Design the lower end support of a compression spring that sets the electrode force of a welding machine. The spring stands round an M16 threaded rod.

- Spring: 7 mm wire, 47 mm outside and 33 mm inside diameter, flat closed ends. Its force reaches up to 1,650 N at each stroke.
- It must stay centred on the rod and must not rub on the thread.
- From below, an M16 nut, 24 mm across flats, pushes the support up the rod to adjust the force. The nut turns against it under load.
- The support must slide freely along the thread.
- Dry indoor air, occasional grease.
- One per machine, 300 machines a year.

The support is a flanged ring, turned from free-cutting steel 11SMnPb30 bar and parted off. At 300 a year that needs no tooling, and every surface comes from one setting. Zinc plating protects it.

The 50 mm flange covers the 47 mm spring completely. A 32 mm spigot, 8 mm long, enters the 33 mm coil with 0.5 mm all round. It reaches past the first 7 mm wire, so the end coil cannot creep toward the rod. A 1 mm chamfer leads it in.

The 16.5 mm bore slides over the M16 thread. The flange is 4 mm thick. Between the spigot and the middle of the wire there is only 4 mm of overhang, so 1,650 N bends it with about 25 MPa. The flat underside gives the nut a full face to turn on.

CAD program (FreeCAD, mm):

```python
"""Spring seat."""

import FreeCAD as App
import Part
from FreeCAD import Vector

ROD_HOLE = 16.5
SEAT_D = 50
SEAT_T = 4
SPIGOT_D = 32
SPIGOT_L = 8

seat = Part.makeCylinder(SEAT_D / 2, SEAT_T)

spigot = Part.makeCylinder(SPIGOT_D / 2, SPIGOT_L, Vector(0, 0, SEAT_T))
top_edges = [e for e in spigot.Edges if e.CenterOfMass.z > SEAT_T + SPIGOT_L - 0.01]
spigot = spigot.makeChamfer(1, top_edges)

hole = Part.makeCylinder(ROD_HOLE / 2, SEAT_T + SPIGOT_L + 2, Vector(0, 0, -1))

result = seat.fuse(spigot).cut(hole).removeSplitter()
Part.show(result)
```
